- Joins a prosthetic hand to its wrist plug and turns in it by hand, from -180° to 162°.
- Datum: plug axis and end face (z = 0).
- Turns in a sleeve of 25 mm bore; the sleeve's top face, z 12.3, has twenty detents at radius 14.5, 18° apart from 0°.
- Carries ten M4 × 9 spring plungers over those detents.
- Palm: 47 mm recess with its shelf at z 20; four M2.5 inserts at radius 20.6, from 45°. Ten pockets in the shelf, 4.8 mm wide and 2.2 mm deep, at radius 14.5 from 18°, take the plungers' tails, which stand 1.5 mm out of the body.
- A retainer with an M17 × 0.5 thread enters from below, seats at z 4.4 and ends at z 8.7.
- A lock ring's tooth, 3 mm wide, reaches in to radius 11.65 at 7°, z 4.2 to 7.2. The body must meet it at 162°, have pushed it 9° aside at -180°, and leave it alone from -162° up to 162°.
- Coaxial insert: 14.5 mm, with a 16.2 mm flange from z 15.5 to 20.
- Loads: 5.5 N·m bending, 2.6 N·m turning. Sweat and splashes.
- 200 a year.

Nearly every surface is round about one axis, so the body is turned from 7075-T6 bar. Only the step for the tooth is milled, and the holes are drilled and tapped. Black anodising protects it from sweat.

The journal is 24.88 mm, which gives 0.12 mm of running clearance in the sleeve. A step cut to radius 11.5 lets the lock ring's tooth pass; its two ends form the stop and the release cam. Between the step's floor and the retainer's thread 3 mm of wall remain, and 1.8 mm at the small relief in each end's corner. Bending there is 5,500 N·mm over about 840 mm³, under 7 MPa.

Above the sleeve the neck grows to 35 mm. That leaves 1 mm of metal outside the plungers' holes. The neck starts at z 12.5, 0.2 mm clear of the sleeve. A flange 46.7 mm across and 3 mm thick seats on the palm's shelf, with four 2.9 mm holes for screws from below.

CAD program (FreeCAD, mm):

```python
"""Wrist body."""

import math
import FreeCAD as App
import Part
from FreeCAD import Vector

GAP = 0.2  # between the sleeve's top and the neck
SHELF_Z = 20
M25_CLEAR = 2.9
BALLS = 20
BALL_CLOCK = 16
CLICK = 360 / BALLS
LOCK_THROW = CLICK / 2
TOOTH_W = 3
TOOTH_CLOCK = BALL_CLOCK - LOCK_THROW
WRIST_TURN, STEP_R, STEP_TOP, STEP_CUTTER = 162, 11.5, 7.5, 2.381  # the working range either way; the tooth runs in a step of the journal
SLEEVE_TOP = 12.3
JOURNAL_D = 24.88
JOURNAL_Z = 4.4
NECK_D = 35
WRIST_NECK_Z = SLEEVE_TOP + GAP
FLANGE_D = 46.7
FLANGE_Z = 17
WRIST_BORE, COAX_SEAT = 14.5, (16.4, 15.5)
RETAINER_THREAD = (17, 0.5)
RETAINER_TOP = 8.7
WRIST_SCREW_R = 20.6
PLUNGER_R = 14.5
PLUNGER_COUNT = 10


def polar(radius, degrees):
    return radius * math.cos(math.radians(degrees)), radius * math.sin(math.radians(degrees))


def outline(*points):
    """A flat face through the points."""
    return Part.Face(Part.makePolygon([*points, points[0]]))


def turned(*corners):
    """Revolves a half section (radius, z) about z."""
    section = outline(*(Vector(radius, 0, z) for radius, z in corners))
    return section.revolve(Vector(0, 0, 0), Vector(0, 0, 1), 360)


def disc(radius, z0, z1, at=(0, 0)):
    """An upright cylinder from z0 to z1."""
    return Part.makeCylinder(radius, z1 - z0, Vector(*at, z0))


WRIST_SCREWS = [polar(WRIST_SCREW_R, 45 + 90 * k) for k in range(4)]
PLUNGERS = [polar(PLUNGER_R, CLICK + 360 * k / PLUNGER_COUNT) for k in range(PLUNGER_COUNT)]


def on_flank(angle, side, radius, off=0.0):
    """The point at that radius on one flank of the tooth, or so far off it."""
    return polar(radius, angle + side * math.degrees(math.asin((TOOTH_W / 2 + off) / radius)))


STEP_ENDS = ((TOOTH_CLOCK - WRIST_TURN, -1), (TOOTH_CLOCK + WRIST_TURN + CLICK - LOCK_THROW, 1))

r, journal, (thread, pitch) = WRIST_BORE / 2, JOURNAL_D / 2, RETAINER_THREAD
threaded, bored = RETAINER_TOP + 2 * pitch, RETAINER_TOP + 4 * pitch
body = turned(
    (r, bored), (thread / 2 - pitch / 2, bored), (thread / 2 - pitch / 2, threaded), (thread / 2, threaded),
    (thread / 2, JOURNAL_Z), (journal - 0.4, JOURNAL_Z), (journal, JOURNAL_Z + 0.4),
    (journal, WRIST_NECK_Z), (NECK_D / 2, WRIST_NECK_Z), (NECK_D / 2, FLANGE_Z), (FLANGE_D / 2, FLANGE_Z),
    (FLANGE_D / 2, SHELF_Z - 0.4), (FLANGE_D / 2 - 0.4, SHELF_Z),
    (COAX_SEAT[0] / 2, SHELF_Z), (COAX_SEAT[0] / 2, COAX_SEAT[1]), (r, COAX_SEAT[1]))

# The step for the lock ring's tooth, with a relief in the corner at each end
dog_points = [on_flank(*STEP_ENDS[0], radius) for radius in (10, 14)]
dog_points += [on_flank(*STEP_ENDS[1], radius) for radius in (14, 10)]
dog = outline(*(Vector(x, y, JOURNAL_Z) for x, y in dog_points)).extrude(Vector(0, 0, STEP_TOP - JOURNAL_Z))
step = disc(journal + 0.5, JOURNAL_Z, STEP_TOP).cut(disc(STEP_R, JOURNAL_Z, STEP_TOP)).cut(dog)
body = body.cut(step).removeSplitter()
for end in STEP_ENDS:
    relief = disc(STEP_CUTTER / 2, JOURNAL_Z, STEP_TOP, on_flank(*end, STEP_R, -STEP_CUTTER / 2))
    body = body.cut(relief).removeSplitter()

for at in WRIST_SCREWS:
    body = body.cut(disc(M25_CLEAR / 2, FLANGE_Z, SHELF_Z, at))
for at in PLUNGERS:
    body = body.cut(disc(4 / 2, WRIST_NECK_Z, SHELF_Z, at))

result = body.removeSplitter()
Part.show(result)
```
